- Needed: 60 a year, two for each deck of a bench-top optical machine.
- The part closes a short edge of the deck, between an upper and a lower skin of 430 stainless steel. The skins are 39 mm apart and are glued to it.
- It stands between the two long edges' rails, whose inner faces are 376 mm apart.
- Its outside is flush with the skins' edge. Behind it, a honeycomb core begins 12.5 mm in from that edge.
- Two people may lift the 50 kg machine here, with 250 N on each short edge.
- Visible, indoors, touched by hands.

This rail has only to fill a gap and tie the skins together, so it starts as a plain steel bar of 376 x 39 x 12. The 12 mm thickness leaves 0.5 mm to the core.

Lifting puts 250 N on a glue face of 376 x 12 = 4,512 mm², which is under 0.06 MPa. S235 is strong enough many times over. It is chosen because it grows with heat nearly as the skins do, so the long glue joints stay at rest.

A band 21 high and 1.5 deep runs along the whole outside. It keeps 9.5 mm from the bottom and 8.5 from the top, so the glue faces stay whole. It runs out at both ends, so a 12 mm cutter passes straight through.

The bar is milled on both faces, its edges are broken in the same program, and it is painted. The two glue faces, 376 x 12, are masked and stay bare, so that the glue holds on steel and not on paint.

The model, in CadQuery:

```python
"""Side rail."""

import cadquery as cq

BOARD_D = 400
BOARD_T = 50
TOP_SKIN, BOTTOM_SKIN, RAIL_T = 6, 5, 12
CORE_T = BOARD_T - TOP_SKIN - BOTTOM_SKIN
RECESS_H = 21
BAND_DEPTH = 1.5

middle = BOARD_T / 2 - BOTTOM_SKIN

rail = cq.Workplane("XY").box(
    BOARD_D - 2 * RAIL_T, RAIL_T, CORE_T, centered=(True, False, False)
)
recess = (
    cq.Workplane("XY", origin=(0, 0, middle))
    .box(BOARD_D, BAND_DEPTH, RECESS_H, centered=(True, False, True))
)

result = rail.cut(recess)
```
